Two wheels of a small slide's carriage hang at fixed positions under its plate. This part sets the distance between plate and wheel.

Take the wheel's middle plane as the datum. A shim, 8 mm across, lies on the bearing's inner ring with its top at +6.5 mm. The rail's top is at +10 mm. The carriage plate comes above that, and a belt fold hangs 1.4 mm below the plate's underside. The fold must clear the rail by about 1 mm, yet the load should ride as low as possible.

An M5 axle screw passes through plate, spacer, shim and bearings and clamps them together. The wheel brings 12.5 N along the axle. The carriage's other two wheels will be hung at whatever height you choose. Quantity: 800 a year.

The height follows from the stack: 10 + 1.4 + 1 − 6.5 = 5.9 mm. I make it 6 mm, which leaves the belt fold 1.1 mm over the rail and adds no needless height under the load.

It is a plain ring turned from 6061-T6 bar, 10 mm across with a 5.2 mm bore for the M5 screw. The outside covers the 8 mm shim fully and gives the carriage plate a wider seat. The section is 57 mm², so the wheel's 12.5 N is negligible beside the screw's clamping force.

Both ends are alike, with 0.3 mm chamfers inside and out. The ring can go in either way up, and no burr can hold the wheel out of square.

CAD program (build123d, mm):

```python
"""Plain spacer. z = 0 is the end on the shim, 6.5 above the wheel's middle plane."""

from build123d import *

M5_HOLE = 5.2
LEAD_IN = 0.3
SPACER_D, SPACER_H = 10, 6
ON_FLOOR = (Align.CENTER, Align.CENTER, Align.MIN)
height = SPACER_H

with BuildPart() as ring:
    Cylinder(SPACER_D / 2, height, align=ON_FLOOR)
    Hole(M5_HOLE / 2)
    chamfer(ring.edges().filter_by(GeomType.CIRCLE), LEAD_IN)

result = ring.part
```
